A bundle of cables and an air tube runs along a robot's forearm. Two bought clips must hold it near the front end, and this part carries them.

- Datum: the middle of a machined pad on the forearm, x along the arm, y up.
- The pad is 196 × 76 mm with M6 threads at x = ±85, y = ±28. Between x = −65 and 65 its surface lies 1.5 mm lower.
- The bundle is 25 mm thick and runs along x. Its middle passes y = −8 at x = −50, and y = 4 at x = 50.
- Each clip has one M6 × 8 screw, 22.5 mm above the bundle's middle, through a 2 mm tab.
- Allow 50 N in any direction at each clip.
- Clips are replaced in service from outside.
- Make 600 a year.

The clips' screws fall between the pad's threads, so a flat plate carries them across. It is laser-cut from 6 mm S235, 204 × 84 mm, with 6 mm corners. That covers the pad with 4 mm to spare on every side.

Four 6.6 mm holes match the pad. The two clip threads are M6, at (−50, 14.5) and (50, 26.5), each 22.5 mm above the bundle. They are drilled after cutting, then tapped right through.

The clips set the thickness. An M6 × 8 screw through a 2 mm tab has 6 mm left, which uses all six turns of thread, so no nuts are needed behind. The tip ends flush with the back, and the pad's lowered middle gives room if it stands through. At 50 N the plate's stress is negligible. It is painted.

CAD program (build123d, mm):

```python
"""Guide bracket."""

from typing import NamedTuple
from build123d import *

class Holes(NamedTuple):
    """Drilled holes; z of each place points out of the metal. With a thread depth, d is the thread's size."""
    places: list
    d: float
    depth: float
    thread: float = 0
    pitch: float = 0
    reamed: bool = False
    sink: float = 0


PITCH = {3: 0.5, 4: 0.7, 5: 0.8, 6: 1, 8: 1.25, 10: 1.5, 12: 1.75, 16: 2, 20: 2.5, 24: 3}
CLEAR = {3: 3.4, 4: 4.5, 5: 5.5, 6: 6.6, 8: 9, 10: 11, 12: 13.5, 16: 17.5, 20: 22}


def grid(long, wide):
    return [(x * long / 2, y * wide / 2) for x, y in ((-1, -1), (1, -1), (1, 1), (-1, 1))]


CLIP_LEG = 10
GUIDE_SCREWS = grid(170, 56)
BRACKET_THICK = 6
GUIDE_BRACKET, GUIDE_CLIPS = grid(204, 84), [(25, -50, -8, 180), (25, 50, 4, 180)]


def outline(corners, radius=0):
    """A polygon through corners (x, y) or (x, y, own radius)."""
    face = Face(Wire.make_polygon([c[:2] for c in corners]))
    for corner in corners:
        if r := corner[2] if len(corner) > 2 else radius:
            face = face.fillet_2d(r, [face.vertices().sort_by_distance((*corner[:2], 0))[0]])
    return face


def spun(corners, about=Plane.XY):
    """Corners (r, z) or (r, z, radius), revolved about the plane's z."""
    return about.location * Solid.revolve(Plane.XZ * outline(corners), 360, Axis.Z)


def hole_shape(holes):
    r = (holes.d - holes.pitch) / 2
    mouth = [(holes.d / 2, 0), (holes.d / 2, -holes.thread), (r, -holes.thread)] if holes.thread else [(r, 0)]
    if holes.sink:
        mouth = [(holes.sink / 2, 0), (r, r - holes.sink / 2)]
    return spun([(0, 0), *mouth, (r, -holes.depth), (0, -holes.depth - 0.6 * r)])


def drill(*patterns):
    """Takes patterns of holes out of the piece that is being built."""
    add([place * shape for holes in patterns for shape in [hole_shape(holes)] for place in holes.places], mode=Mode.SUBTRACT)


def plate(face, thick, *openings, holes=()):
    """Sheet on z = 0 with cut openings (points, diameter), and holes that are drilled afterwards."""
    with BuildPart() as piece:
        with BuildSketch():
            add(face)
            for points, d in openings:
                with Locations(*points):
                    Circle(d / 2, mode=Mode.SUBTRACT)
        extrude(amount=thick)
        if holes:
            drill(*holes)
    return piece.part


def clip_place(clip):
    """A clip's screw, beside its bundle; the bundle runs along the place's y."""
    d, x, y, heading = clip
    return Pos(x, y) * Rot(0, 0, heading - 90) * Pos(d / 2 + CLIP_LEG, 0)


def clip_holes(clips):
    return Holes([Pos(0, 0, BRACKET_THICK) * clip_place(clip) for clip in clips], 6, BRACKET_THICK + 5, BRACKET_THICK + 2, PITCH[6])


corners = GUIDE_BRACKET
screws = GUIDE_SCREWS
m = 6
clips = GUIDE_CLIPS

result = plate(outline(corners, 6), BRACKET_THICK, (screws, CLEAR[m]), holes=[clip_holes(clips)])
```
